Inside a microphone, an input transformer needs a platform between the lower chassis and the motor supports. Dimensions are from the microphone's axis.

- Below: two 6 mm square rails at X = ±16, with M3 threads in their top ends.
- Above: 5 mm tubes on M3 rods at the same places. The rods clamp tube, platform and rail together.
- Transformer: 17 mm in X by 24 mm in Y, 47 g, with M2 threads 5 mm deep in its underside at Y = ±8. Two insulated leads, 0.9 mm thick, leave its underside at X = ±2.
- The shell, 40 mm inside, is lowered past it.
- It is part of the chassis earth.
- Knocks of 2 g; dry indoor use.
- 400 a year.

The clamp force passes straight from tube to rail, so the platform is only squeezed there. Between them it carries 47 g, which is 1.4 N in a 2 g knock. A flat disc is enough.

I laser-cut it from 2 mm brass C260 sheet, which conducts and does not rust. It needs no forming or threads.

The diameter is 39 mm: it covers the rails' outer corners and leaves 0.5 mm to the shell all round. The rod holes are 3.4 mm, with 1.8 mm of metal outside them. Two 2.4 mm holes take the transformer's screws, and an 8 mm hole in the middle passes both leads with room to spare. An M2 × 6 screw then reaches 4 mm into the transformer.

The part in CadQuery (millimetres):

```python
"""Deck."""

import cadquery as cq

RAIL_X = 16
DECK_D = 39
DECK_T = 2
DECK_SCREW_Y, LEAD_HOLE_D = 8, 8
DECK_HOLES = [(-RAIL_X, 0, 3.4), (RAIL_X, 0, 3.4), (0, -DECK_SCREW_Y, 2.4), (0, DECK_SCREW_Y, 2.4), (0, 0, LEAD_HOLE_D)]

deck = cq.Workplane("XY").circle(DECK_D / 2).extrude(DECK_T)
for x, y, d in DECK_HOLES:
    deck = deck.cut(cq.Workplane("XY").center(x, y).circle(d / 2).extrude(DECK_T))

result = deck
```
